- Seals the air's way from a robot vacuum's brush duct into its removable dust tank.
- Datum: centre of the duct's opening, on the duct frame's flat rear face.
- Frame: opening 54 wide × 10 high with 2 mm corners. Flat land round it: 8 mm at each side, 7 above, 6 below.
- Tank: a flat front with the same opening, facing the frame. It arrives square to the frame and stops 1.3 to 1.45 mm away; it may settle back another 0.15.
- The tank comes out for emptying, again and again; the seal must stay on the frame.
- 5 kPa of suction in normal use, with dust and hair in the air.
- 100,000 a year.

The gap varies from 1.3 to 1.6 mm, so the seal has to give easily and still press at the widest. Closed-cell foam 2 mm thick is squeezed by 0.4 mm there, a fifth, and by 0.7 at the tightest. The tank closes square to the face, so nothing scrapes the foam sideways.

A flat ring of constant thickness is a steel-rule die job, cut from self-adhesive sheet that sticks to the frame. The hole repeats the opening, 54 × 10 with 2 mm corners, so no foam edge stands in the air to catch hair. The band is 3.5 mm wide all round, which makes the outside 61 × 17. That leaves 2.5 mm of land below for placing it by hand. The outer corners are 5.5 mm in radius, so the band keeps its width round the bends.

CAD program (CadQuery, mm):

```python
"""Inlet seal. Its sticky back lies on z = 0, with y up; the datum, the centre of the opening, is at (0, 41.5, 0)."""

import cadquery as cq

FOAM = 2
MOUTH_W = 54
MOUTH_Z = (36.5, 46.5)


def roller_mouth(more=0):
    return (
        cq.Workplane("XY", origin=(0, (MOUTH_Z[0] + MOUTH_Z[1]) / 2, 0))
        .rect(MOUTH_W + 2 * more, MOUTH_Z[1] - MOUTH_Z[0] + 2 * more)
        .extrude(FOAM)
        .edges("|Z")
        .fillet(2 + more)
    )


foam = roller_mouth(3.5).cut(roller_mouth())

result = foam
```
